- Covers an open-topped 19 litre tank for solvent or scraped paint, and comes off by hand without tools.
- Tank: 600 × 150 mm outside at its rim, with walls of 2 mm.
- One hose enters from above, 240 mm from the middle along the tank's long centre line. Air must get in and out as the level changes.
- Hose seal: a bought rubber grommet for a 25 mm hole in 2 mm sheet.
- The tank rides on a carriage that is rolled by hand, so the lid mustn't slide off.
- Exposed to strong solvents inside, paint mist outside.
- Two per machine, 80 a year.

Solvent rules out most plastics, and 80 a year wouldn't repay a press tool. I use 2 mm stainless 304, laser-cut and folded down on all four sides.

Inside the skirts the lid measures 605 × 155 mm. That leaves 2.5 mm round the tank, so it drops on even if the welded tank is a little out of square. The skirts reach 18 mm below the rim and keep the lid in place when the carriage is pushed. It weighs just under 2 kg and needs no fasteners.

The skirts stop short of the corners. Each bend is then free of its neighbour, and no corner needs welding.

There are two 25 mm holes, 240 mm either side of the middle. One takes the hose and the other vents. Because they are symmetrical, the lid can go on either way round.

The part in CadQuery (millimetres):

```python
"""Tank lid."""

import cadquery as cq

TANK_L = 600
TANK_W = 150
TANK_PORT = 240

T = 2  # sheet thickness, also the inner bend radius
R = 2 * T  # outer bend radius


def folded(plane, x, half_width):
    """Sheet bent down at both ends, x from the middle to its outer faces."""
    return (
        cq.Workplane(plane)
        .moveTo(x, -18)
        .lineTo(x, 2 - R)
        .tangentArcPoint((x - R, 2), relative=False)
        .lineTo(R - x, 2)
        .tangentArcPoint((-x, 2 - R), relative=False)
        .lineTo(-x, -18)
        .lineTo(T - x, -18)
        .lineTo(T - x, 2 - R)
        .tangentArcPoint((R - x, 2 - T), relative=False)
        .lineTo(x - R, 2 - T)
        .tangentArcPoint((x - T, 2 - R), relative=False)
        .lineTo(x - T, -18)
        .close()
        .extrude(half_width, both=True)
    )


x, y = TANK_L / 2 + 4.5, TANK_W / 2 + 4.5

result = (
    folded("XZ", x, y - 5)
    .union(folded("YZ", y, x - 5))
    .faces(">Z")
    .workplane(origin=(0, 0, 2))
    .pushPoints([(-TANK_PORT, 0), (TANK_PORT, 0)])
    .hole(25)  # for the hose; the other one vents
)
```
